- Base of a hand tool that tensions, notches and cuts 19 mm steel strap. It stands on the load; the strap enters from one side. 2,000 a year, used outdoors.
- Datum: x rearward from the sealing shaft, y from the cover's joint face (cover at minus), z up from the load.
- Sealing shaft Ø15 at z 78. Rocker shaft Ø11 at x 37.5, z 53, held at y 13 to 20; a rocker cheek swings at y 0 to 13.
- Strap centre y -13.5. Feed wheel Ø30 at x 52, z 28; gripper Ø16 x 8 below, top z 12.75.
- Lower die 36 x 7.6 x 5, centre x -4, base z 8.5. Cutter edge x 16.25, lowest z 12.7 ± 0.3, as set.
- Strap lifters, 4 wide, at x -14.5 and 8.5, y -9 to 3.
- Cover threads (x, z): M6 (-30, 25), (-30, 61), (23.5, 67.5); M8 (24.5, 34.5). Pins Ø6: (-30, 49), (25, 22.5).
- Rocker spring Ø9.5 at x 11.5, y 14, from z 8.
- End guides 5 thick, M4.
- Adjustment plate 2 thick on the sealing shaft, against the wall's back at y 7; its M6 clamping screw at x -10.8, z 68.3.
- Side guide hung on the cover at x 27.5, z 28, reaching down to z 7.4 at y -23 to -33; its M4 lock screw goes in through the foot from below, at x 27.5, y -14.2.
- Gripper held by an M4 set screw from the rear, y -13.5, z 8.2, behind the rear guide.
- Rocker lifts 18°; its stops meet the wall's end 12.5 mm from the rocker shaft's axis.
- Loads: strap 4 kN, wheel 10 kN down, notching 13 kN.

The strap must enter sideways, so foot and wall form an open angle and 10 kN at the wheel bends the corner between them. I cast both in one piece of 42CrMo4, quenched and tempered, then mill the fitting faces and zinc plate it. Sand casting suits 2,000 a year; it asks for draft and 1.5 mm of stock.

The wall is 8 mm thick. The foot is 11.5 mm under the wheel, with a 2.5 mm radius into the wall's face and 16 mm round its end. Behind the wall a rib carries the ear for the rocker shaft and a post bored for the spring.

A shoulder beside the die seat keeps the lower die in line. The anvil's top is at z 12.3, so the cutter stops 0.4 mm above it at the middle setting. Slots through the sole let the lifters sink with the dies. A 4.5 mm hole under the gripper lets the fitter punch it out.

The model, in CadQuery:

```python
"""Frame."""

import math
import cadquery as cq


def polar(radius, angle, about=(0, 0)):
    return about[0] + radius * math.cos(math.radians(angle)), about[1] + radius * math.sin(math.radians(angle))


def turned(u, v, angle, about=(0, 0)):
    """The point u along and v across a line that leaves about at that angle."""
    return polar(v, angle + 90, polar(u, angle, about))


def meet(a, angle_a, b, angle_b):
    """Where the lines through a and b cross."""
    return polar(turned(b[0] - a[0], b[1] - a[1], -angle_b)[1] / math.sin(math.radians(angle_a - angle_b)), angle_a, a)


SEAL_AT, PIVOT, FEED_AT, GUIDE_AT = (0, 78), (37.5, 53), (52, 28), (27.5, 28)
LIFT = 18
DRAFT = 1
STOCK = 1.5
WALL, BACK, FOOT_EDGE, PARTING = 8, 20, -36, 4
SLIDEWAY = 27
MID = -SLIDEWAY / 2  # the middle of the strap
GAP = 0.3
FRAME_EAR = 13
NOSE, HEEL, FOOT_TOP = -40.5, 69, 9.5
DECK, ROOT_R, HAUNCH_R = 11.5, 2.5, 16  # the foot is thicker under the feed wheel, and rounded into the wall's face and end
FRONT = -35
CROWN_R = 17
RELIEF_R = 12.5
EAR_R = 10
FRONT_SLOPE, REAR_SLOPE = 45, -35
WAY_FOOT = 15
DIE_SEAT, ANVIL, ANVIL_TOP = 8.5, (15, 21), 12.3
SEAT_R, DIE_SHOULDER, SCOOP, SCOOP_R = 5.3, 1.2, (31.5, 17), 12
JOURNAL_D, SUPPORT_D = 15, 11
RUN = 0.05
TIGHT = 0.03
COVER_SCREWS, TOP_SCREW, MAIN_SCREW = [(-30, 25), (-30, 61)], (23.5, 67.5), (24.5, 34.5)
COVER_PINS, COVER_PIN_D, LOCK_SCREW_Y = [(-30, 49), (25, 22.5)], 6, -14.2
WALL_SEAT, TOP_SCREW_SEAT = 7, 3  # milled seats behind the wall, for the plate and the screws' heads
SPRING_AT = (11.5, 14)
SPRING_SEAT = 8
SPRING_POST = 33
SPRING_D = 9.5
STRAP_W, NARROW_W = 19, 16
GUIDE_STEP = (STRAP_W - NARROW_W) / 2
GUIDE_T, FINGER_W, FINGER_OFFSET, GUIDE_SCREW_Z = 5, 4, GUIDE_STEP / 2, 5
GUIDE_Y = MID + STRAP_W / 2 + FINGER_W / 2 - FINGER_OFFSET
FRONT_GUIDE_W = 13.5
GUIDE_THREAD = 6
REAR_GUIDE_X, REAR_GUIDE_W, REAR_SCREWS = 65.5, 27, (-5.5, 5.5)
PLATE_ARM = 14.5
PLATE_ANGLE = 222
PLATE_SCREW = polar(PLATE_ARM, PLATE_ANGLE, SEAL_AT)
DIE_X = -4
DIE_L = 36
DIE_PITCH = 11.5
DIE_WIDE = 7.6
DIE_HOLES = [(k - 1.25) * DIE_PITCH for k in range(3)]
DIE_GRIP = 2.6
DIE_DOWEL_D = 3
DIE_FENCE = MID + DIE_WIDE / 2 + RUN  # the shoulder in the foot that keeps the lower die in line
LIFTERS = [DIE_X + 1 + s * DIE_PITCH for s in (-1, 1)]  # under the outer crests
LIFTER_T = 4
LIFTER_EYE = 34
LIFTER_BACK = 3
LIFTER_TOE = -9
LIFTER_SLOT = 14.5
LIFTER_GROOVE = LIFTER_BACK + 0.2
TAIL_FOOT = 12
WHEEL_D = 30
WHEEL_GAP = 0.25
GRIPPER_D = 16
GRIPPER_T = 8
GRIPPER_SEAT = FEED_AT[1] - WHEEL_D / 2 - WHEEL_GAP - GRIPPER_T
GRIPPER_SCREW_Z = 8.2
PITCH = {4: 0.7, 5: 0.8, 6: 1, 8: 1.25}
TAP_DRILL = {4: 3.3, 5: 4.2, 6: 5, 8: 6.8}
CLEARANCE, COUNTERBORE = {4: 4.5, 6: 6.6, 8: 9}, {4: 7.5, 6: 11, 8: 14}


def outline(*corners):
    """A closed wire through corners (x, y) or (x, y, radius)."""
    face = cq.Face.makeFromWires(cq.Wire.makePolygon([cq.Vector(*c[:2]) for c in corners], close=True))
    for x, y, radius in [c for c in corners if len(c) == 3]:
        corner = min(face.Vertices(), key=lambda v: (v.Center() - cq.Vector(x, y)).Length)
        face = face.fillet2D(radius, [corner])
    return face.outerWire()


def side(y):
    """The place of a piece whose xy is the side view and whose z points at the viewer."""
    return cq.Location(cq.Plane((0, y, 0), (1, 0, 0), (0, -1, 0)))


def across(shape, y0, y1, taper=0):
    """Extrudes a side view from y0 to y1."""
    if not taper:
        return cq.Workplane(obj=cq.Solid.extrudeLinear(shape.moved(side(y0)), [], cq.Vector(0, y1 - y0, 0)))
    end = shape.offset2D(-abs(y1 - y0) * math.tan(math.radians(taper)), "intersection")[0]
    return cq.Workplane(obj=cq.Solid.makeLoft([shape.moved(side(y0)), end.moved(side(y1))], True))


def end_view(x):
    return cq.Location(cq.Plane((x, 0, 0), (0, 1, 0), (1, 0, 0)))


def along(shape, x0, x1):
    """Extrudes an end view from x0 to x1."""
    return cq.Workplane(obj=cq.Solid.extrudeLinear(shape.moved(end_view(x0)), [], cq.Vector(x1 - x0, 0, 0)))


def thread(d, depth):
    """Sizes of a threaded hole, for cboreHole."""
    return TAP_DRILL[d], d, depth, depth + 2.5 * PITCH[d]


CROWN_FRONT, CROWN_REAR = polar(CROWN_R, FRONT_SLOPE + 90, SEAL_AT), polar(CROWN_R, REAR_SLOPE + 90, SEAL_AT)
RELIEF_LOW, RELIEF_HIGH = polar(RELIEF_R, 210, PIVOT), polar(RELIEF_R, 150, PIVOT)
RELIEF = meet(RELIEF_LOW, 120, RELIEF_HIGH, 60)
ROOF = [(*meet(RELIEF_HIGH, 60, CROWN_REAR, REAR_SLOPE), 1.5), (*meet(CROWN_FRONT, FRONT_SLOPE, CROWN_REAR, REAR_SLOPE), CROWN_R),
        (*meet(CROWN_FRONT, FRONT_SLOPE, (FRONT, 0), 90), 6)]
WALL_REAR = 34.5


def cheek_room():
    """Where the rocker's far cheek swings between wall and ear."""
    return outline((HEEL + 5, DECK + 0.2), (HEEL + 5, 85), meet(RELIEF_HIGH, 60, (0, 85), 0), (*RELIEF, RELIEF_R),
                   meet(RELIEF_LOW, 120, (WALL_REAR, 0), 90), (WALL_REAR, DECK + 0.2, HAUNCH_R))


def die_seat(y, above=0):
    return (
        cq.Workplane("XZ", origin=(DIE_X - 2.25, y, DIE_SEAT + above + SEAT_R))
        .slot2D(DIE_L - 4.5 + 2 * SEAT_R, 2 * SEAT_R)
        .extrude(y - FOOT_EDGE)
    )


def over_anvil():
    return outline((ANVIL[0] - 8, ANVIL_TOP, 7.5), (ANVIL[1] + 9, ANVIL_TOP, 7.5), (ANVIL[1] + 9, 40), (ANVIL[0] - 8, 40))


def frame_casting():
    sole, heel, top = -STOCK - 0.5, HEEL + STOCK + 0.5, FOOT_TOP + 0.3
    rear = (NOSE, sole), (heel, sole), (heel, top, 1), (REAR_GUIDE_X + 0.5, DECK, 3)
    lane = outline(*rear, (ANVIL[1] + 0.5, DECK, 1), (ANVIL[1] + 0.5, ANVIL_TOP + STOCK, 1), (ANVIL[0] - 0.5, ANVIL_TOP + STOCK, 1),
                   (ANVIL[0] - 0.5, 8), (9, 8), (8, DIE_SEAT + STOCK), (-24, DIE_SEAT + STOCK), (-29, 15.4, 3), (-33.5, 15.4, 6), (NOSE, 11.4, 2))
    wall = outline((FRONT, sole), (54, sole), (54, DECK + 1, 1), (WALL_REAR + 1, DECK + 1, HAUNCH_R), meet(polar(1, 30, RELIEF_LOW), 120, (WALL_REAR + 1, 0), 90), (RELIEF[0] + 1, RELIEF[1], RELIEF_R),
                   (ROOF[0][0] + 0.7, ROOF[0][1] - 0.5, 1.5), *ROOF[1:])
    ramp = polar(TAIL_FOOT - STOCK, 90 + LIFT, PIVOT)
    rib = outline((1, sole), (56, sole), (56, DECK + 1.5, 1), (41, 19, 12), (39, 42, 6), (48, 46, 6), (48, 63.5, EAR_R), (*meet(ramp, LIFT, (0, 63.5), 0), 4),
                  (*polar(-13.5, LIFT, ramp), 1), (21, SPRING_POST, 1.5), (5, SPRING_POST, 1.5), (5, top + 1, 3), (1, top - 1))
    back = (
        across(wall, PARTING, WALL, DRAFT)
        .faces(">Y").edges()
        .filter(lambda e: e.Center().z > 20 and e.Center().x < 24)
        .fillet(2.5)
    )
    frame = across(lane, PARTING, FOOT_EDGE - 1, DRAFT)
    frame = frame.union(across(outline(*rear, (WALL_REAR, DECK), (ANVIL[1], top), (NOSE, top, 2)), PARTING, BACK + 1, DRAFT))
    plan = outline((NOSE + 0.7, -31.8, 3.5), (-25, FOOT_EDGE, 4), (40, FOOT_EDGE, 6), (heel + 2, -19.3), (heel + 2, BACK), (-25, BACK, 6), (NOSE - 1, 7.5), (NOSE - 1, -15))
    frame = frame.intersect(cq.Workplane(obj=cq.Solid.extrudeLinear(plan.moved(cq.Location((0, 0, -30))), [], cq.Vector(0, 0, 60))))
    # lead-in for the strap
    frame = frame.cut(along(outline((FOOT_EDGE - 2, 6), (FOOT_EDGE + 12, 16.5), (FOOT_EDGE - 2, 16.5)), -80, 80))
    # slug pocket beside the die, and the scoop for the side guide
    frame = frame.cut(across(outline((-21.5, 4.5, 2.5), (11.5, 4.5, 2.5), (11.5, 20), (-21.5, 20)), -23.5, FOOT_EDGE - 1, -2 * DRAFT))
    scoop = outline((FOOT_EDGE - 1, SCOOP[1]), (FOOT_EDGE - 1, SCOOP[1] - SCOOP_R - 0.5), (-19.5, SCOOP[1] - SCOOP_R, 3), (-19.5, SCOOP[1]))
    frame = frame.cut(cq.Workplane(obj=cq.Solid.revolve(
        scoop.moved(end_view(SCOOP[0])), [], 360, cq.Vector(SCOOP[0], 0, SCOOP[1]), cq.Vector(SCOOP[0], 1, SCOOP[1]))))
    frame = frame.union(across(wall, PARTING, -STOCK, DRAFT))
    frame = frame.union(back)
    toe = -STOCK - ROOT_R - 0.1
    root = outline((PARTING, top), (toe, top), (toe, DECK), (-STOCK, DECK, ROOT_R), (-STOCK, DECK + ROOT_R + 0.1), (PARTING, DECK + ROOT_R + 0.3))
    frame = frame.union(along(root, ANVIL[1], ANVIL[1] + 26))
    frame = frame.union(across(rib, PARTING, BACK + STOCK, DRAFT))
    # the wall's back
    root = outline((WALL - 1, top - 1), (WALL + 3.5, top - 1), (WALL + 3.5, top - 0.2), (WALL, top, 3), (WALL - 0.2, top + 3.5), (WALL - 1, top + 3.5))
    return frame.union(along(root, FRONT + 4, FRONT + 44))


def lifter_slots():
    return (
        cq.Workplane("XY")
        .pushPoints([(x, (LIFTER_TOE + LIFTER_BACK) / 2) for x in LIFTERS])
        .slot2D(LIFTER_BACK - LIFTER_TOE + 2.4, LIFTER_T + 1.4, 90)
        .extrude(LIFTER_SLOT)
    )


def lifter_grooves():
    # in the wall's face
    low, high = LIFTER_SLOT - 1, LIFTER_EYE + 7
    return (
        cq.Workplane("XZ", origin=(0, LIFTER_GROOVE, 0))
        .pushPoints([(x, (low + high) / 2) for x in LIFTERS])
        .slot2D(high - low, 10.5, 90)
        .extrude(LIFTER_GROOVE + STOCK)
    )


def plate_seat():
    return outline((-50, 54), (14, 54, 7.5), (14, 110), (-50, 110))


frame = (
    frame_casting()
    .intersect(cq.Workplane("XY").box(200, 200, 200, centered=False).translate((HEEL - 200, BACK - 200, 0)))
    .cut(across(outline((-45, WAY_FOOT), (45, WAY_FOOT), (45, 100), (-45, 100)), 0, FOOT_EDGE))
    .cut(across(plate_seat(), WALL_SEAT, BACK))
    .cut(across(cheek_room(), FRAME_EAR, -2 * STOCK - ROOT_R))
    .cut(die_seat(-STOCK, DIE_SHOULDER))
    .cut(die_seat(DIE_FENCE))
    .cut(across(over_anvil(), -STOCK, FOOT_EDGE))
    .cut(lifter_slots())
    .cut(lifter_grooves())
    .cut(cq.Workplane("XY", origin=(NOSE, GUIDE_Y, 0)).box(2 * GUIDE_T, FRONT_GUIDE_W + GAP, 40))
    .cut(cq.Workplane("XY", origin=(HEEL, GUIDE_Y, 0)).box(2 * (HEEL - REAR_GUIDE_X), REAR_GUIDE_W + GAP, 40))
)

# holes from the wall's face
frame = (
    frame.copyWorkplane(cq.Workplane("XZ"))
    .pushPoints([SEAL_AT]).hole(JOURNAL_D, WALL)
    .pushPoints([*COVER_SCREWS, TOP_SCREW]).hole(CLEARANCE[6], WALL)
    .pushPoints(COVER_PINS).hole(COVER_PIN_D, BACK)
    .pushPoints([PLATE_SCREW]).hole(6, WALL)
    .copyWorkplane(cq.Workplane("XZ", origin=(0, FRAME_EAR, 0)))
    .pushPoints([PIVOT]).hole(SUPPORT_D, BACK)
)

# holes from behind
frame = (
    frame.copyWorkplane(cq.Workplane("ZX", origin=(MAIN_SCREW[0], BACK, MAIN_SCREW[1])))
    .cboreHole(CLEARANCE[8], COUNTERBORE[8], BACK - WALL_SEAT, BACK)
    .copyWorkplane(cq.Workplane("ZX", origin=(COVER_SCREWS[0][0], WALL, COVER_SCREWS[0][1])))
    .hole(COUNTERBORE[6], WALL - WALL_SEAT)
    .copyWorkplane(cq.Workplane("ZX", origin=(TOP_SCREW[0], WALL, TOP_SCREW[1])))
    .hole(COUNTERBORE[6], WALL - TOP_SCREW_SEAT)
)

# holes from above
frame = (
    frame.copyWorkplane(cq.Workplane("XY", origin=(*SPRING_AT, SPRING_POST + 1)))
    .hole(SPRING_D + 0.5, SPRING_POST + 1 - SPRING_SEAT)
    .copyWorkplane(cq.Workplane("XY", origin=(FEED_AT[0], MID, GRIPPER_SEAT + GRIPPER_T)))
    .hole(GRIPPER_D, GRIPPER_T)
)

# holes from below, as (y, x)
frame = (
    frame.copyWorkplane(cq.Workplane("YX"))
    .pushPoints([(MID, DIE_X + x) for x in DIE_HOLES[::2]])
    .cboreHole(CLEARANCE[4], COUNTERBORE[4], DIE_SEAT - DIE_GRIP, DIE_SEAT)
    .pushPoints([(MID, DIE_X + DIE_HOLES[1])]).hole(DIE_DOWEL_D - TIGHT, DIE_SEAT)
    .pushPoints([(LOCK_SCREW_Y, GUIDE_AT[0]), (MID, FEED_AT[0])]).hole(CLEARANCE[4], DECK + 1)
)

# holes in the ends
frame = (
    frame.copyWorkplane(cq.Workplane("ZY", origin=(NOSE + GUIDE_T, GUIDE_Y, GUIDE_SCREW_Z)))
    .cboreHole(*thread(4, GUIDE_THREAD))
    .copyWorkplane(cq.Workplane("YZ", origin=(REAR_GUIDE_X, 0, 0)))
    .pushPoints([(GUIDE_Y + y, GUIDE_SCREW_Z) for y in REAR_SCREWS]).cboreHole(*thread(4, GUIDE_THREAD))
    .pushPoints([(MID, GRIPPER_SCREW_Z)]).hole(4, GRIPPER_D / 2)
)

result = frame
```
